This ring closes the top of a flying camera's capsule and joins barrel, frame hoop, clear dome and equipment stack. Datum: the hoop's mid-plane, z up.

- Barrel: 165 mm bore, end at z = −5.5, half-round 4 mm notch at 150°.
- Hoop: 168.4 mm inside. Four M3 threads face inward at 45, 135, 225 and 315°; their heads reach in to radius 83.75.
- Dome: edge at z = 7.7, inside radius 82.1, on a 3 mm sponge seal squeezed to 2.2. Three 4.5 mm studs point inward to radius 78 at 15, 135 and 255°, z = 13.7. A 10° turn by hand must release it.
- Stack: 1 kg at up to 5 g, on four M3 pillars at radius 70, at the hoop screws' angles, tops at z = −14.
- Leads: 8.5 mm grommets at 0 and 180°, z = 0. Two coax sockets, 4 × 10 mm, lie along the circumference at radius 74, 20 and 200°.

Fifty a year.

One piece has to meet five neighbours, with hooks that undercut. At fifty a year I sinter it in PA12, lying flat so that it stays round.

- The spigot is 164.5 mm across, which leaves 0.25 mm all round for adhesive. A small key fits the barrel's notch and sets the angle.
- The hoop bears on four pads at radius 83.7, only at its screws, so the rest of the band needn't match a rolled tube.
- Each dome hook has a ramp that starts 1.7 mm high and draws the stud down. The stud then passes a 0.4 mm crest, and the seal's spring holds it behind that.
- Four lugs, 10 mm wide and 5 mm thick, carry the stack. At 5 g each takes 12.3 N at 11 mm from the wall: 135 N mm / 42 mm³ = 3.2 MPa, which is low for nylon.
- Two eyes with 4.2 mm bores hold the coax sockets where a finger reaches them.

The part in CadQuery (millimetres):

```python
"""Upper ring. Its four lugs carry the deck stack, and two eyes hold the antennas' sockets within a finger's reach"""

import math
import cadquery as cq

UPPER_STRUTS = (0, 180)
COLLAR_SCREW_ANGLE = 45
SLEEVE_D = 8.5
COAX_R = 74
COAX_ANGLE = 20
MMCX_D = 4
CAPSULE_R = 84
BARREL_WALL = 1.5
BAND, BAND_R, BAND_PAD_R, KEY_ANGLE, KEY_D = 5.5, 83.4, 83.7, 150, 4  # a collar bears on four pads; a key clocks each ring in the barrel
SEAL_T = 3
SEAL_SQUEEZE = 0.8
DOME_EDGE = BAND + SEAL_T - SEAL_SQUEEZE
DOME_SCREWS = (15, 135, 255)
DOME_SCREW_UP = 6
DOME_STUD_D = 4.5
BOND_GAP = 0.25
RING_BORE_R, RING_BOSS_R, RING_SPIGOT, RING_LIP_R, RING_LIP = 81, 80, 14, 81.6, 10
HOOK_R, HOOK_TOP, HOOK_BACK, HOOK_FRONT = 78, 20, 5.5, 6.5  # back and front in degrees from the seated stud
HOOK_CREST = 0.4
HOOK_MOUTH = 1.7
LUG_T, LUG_W = 5, 10
PILLAR_R = 70
PILLAR_ANGLES = (45, 135, 225, 315)
Z_AXIS = ((0, 0, 0), (0, 0, 1))


def radial(radius, angle, z=0):
    """A workplane on a circle about z whose own z points outward."""
    c, s = math.cos(math.radians(angle)), math.sin(math.radians(angle))
    return cq.Workplane(cq.Plane(origin=(radius * c, radius * s, z), xDir=(0, 0, -1), normal=(c, s, 0)))


COLLAR_SCREWS = [a + side * COLLAR_SCREW_ANGLE for a in (0, 180) for side in (1, -1)]


def bayonet_hook():
    """Takes a dome's stud, seated on +x: the dome is turned clockwise, and a ramp draws it down on its seal"""
    top, back, outside = DOME_EDGE + DOME_SCREW_UP + DOME_STUD_D / 2, -DOME_STUD_D / 2 - 0.2, RING_LIP_R - 0.1
    mouth = outside * math.tan(math.radians(HOOK_FRONT))
    hook = (
        cq.Workplane("XZ")
        .polyline([(outside, BAND - 1.5), (outside, HOOK_TOP - 1.5), (outside - 1, HOOK_TOP), (HOOK_R, HOOK_TOP), (HOOK_R, DOME_EDGE), (RING_BORE_R, BAND - 1.5)])
        .close()
        .revolve(HOOK_BACK + HOOK_FRONT, (0, 0, 0), (0, 1, 0))
        .rotate(*Z_AXIS, -HOOK_BACK)
    )
    slot = (
        cq.Workplane("YZ")
        .workplane(offset=HOOK_R - 2)
        .polyline([(back, RING_LIP), (mouth, RING_LIP), (mouth, top + HOOK_MOUTH), (2.6, top - HOOK_CREST), (1.8, top - HOOK_CREST), (0.4, top), (back + 1, top), (back, top - 1)])
        .close()
        .extrude(8)
    )
    return hook.cut(slot)


def end_ring(wire_angles, dome_angles, key_angle):
    """A band under the collar, a keyed spigot into the barrel, and a shoulder, a lip and three bayonet hooks for the dome"""
    spigot, hook = CAPSULE_R - BARREL_WALL - BOND_GAP, bayonet_hook()
    ring = (
        cq.Workplane("XZ")
        .polyline([(RING_BORE_R, -RING_SPIGOT), (spigot - 0.5, -RING_SPIGOT), (spigot, 1 - RING_SPIGOT), (spigot, -BAND), (BAND_R, -BAND), (BAND_R, BAND - 1), (BAND_R - 0.4, BAND),
                   (RING_LIP_R, BAND), (RING_LIP_R, RING_LIP - 1), (RING_LIP_R - 0.6, RING_LIP), (RING_BOSS_R, RING_LIP), (RING_BOSS_R, BAND), (RING_BORE_R, BAND - 1.3)])
        .close()
        .revolve(360, (0, 0, 0), (0, 1, 0))
    )
    for angle in dome_angles:
        ring = ring.union(hook.rotate(*Z_AXIS, angle))
    pad = (
        cq.Workplane("XZ")
        .polyline([(spigot, -BAND), (BAND_PAD_R, -BAND), (BAND_PAD_R, BAND - 2.5), (BAND_R - 0.1, BAND - 1.2), (spigot, BAND - 1.2)])
        .close()
        .revolve(6, (0, 0, 0), (0, 1, 0))
    )
    for angle in COLLAR_SCREWS:
        ring = ring.union(pad.rotate(*Z_AXIS, angle - 3))
    ring = ring.union(radial(BAND_R - 0.1, key_angle, -BAND).circle(KEY_D / 2 - 0.05).extrude(-1.5))
    for angle in COLLAR_SCREWS:
        ring = ring.union(radial(RING_BOSS_R, angle).circle(3.7).extrude(2))
        ring = ring.cut(radial(RING_BOSS_R, angle).circle(1.8).extrude(5, both=True))
    for angle in wire_angles:
        ring = ring.union(radial(RING_BOSS_R, angle).circle(5.3).extrude(2))
        ring = ring.cut(radial(RING_BOSS_R, angle).circle(5.7).extrude(-2))
        ring = ring.cut(radial(RING_BOSS_R, angle).circle(SLEEVE_D / 2 + 0.1).extrude(5, both=True))
    return ring


ring = end_ring(UPPER_STRUTS, DOME_SCREWS, KEY_ANGLE)
reach = RING_BORE_R + 0.5 - PILLAR_R
lug = (
    cq.Workplane("XY", origin=(PILLAR_R, 0, -RING_SPIGOT))
    .moveTo(reach, -LUG_W / 2)
    .lineTo(0, -LUG_W / 2)
    .threePointArc((-LUG_W / 2, 0), (0, LUG_W / 2))
    .lineTo(reach, LUG_W / 2)
    .close()
    .moveTo(0, 0)
    .circle(1.7)
    .extrude(LUG_T)
)
for angle in PILLAR_ANGLES:
    ring = ring.union(lug.rotate(*Z_AXIS, angle))

eye_r, arm, arm_w = MMCX_D / 2 + 1.5, RING_BORE_R + 0.5 - COAX_R, MMCX_D + 1
neck = math.sqrt(eye_r**2 - (arm_w / 2) ** 2)  # where the arm meets the eye's round
eye = (
    cq.Workplane("XZ", origin=(COAX_R, 0, 0))
    .moveTo(arm, -arm_w / 2)
    .lineTo(neck, -arm_w / 2)
    .threePointArc((-eye_r, 0), (neck, arm_w / 2))
    .lineTo(arm, arm_w / 2)
    .close()
    .moveTo(0, 0)
    .circle(MMCX_D / 2 + 0.1)
    .extrude(LUG_T / 2, both=True)
)
for angle in UPPER_STRUTS:
    ring = ring.union(eye.rotate(*Z_AXIS, angle + COAX_ANGLE))

result = ring
```
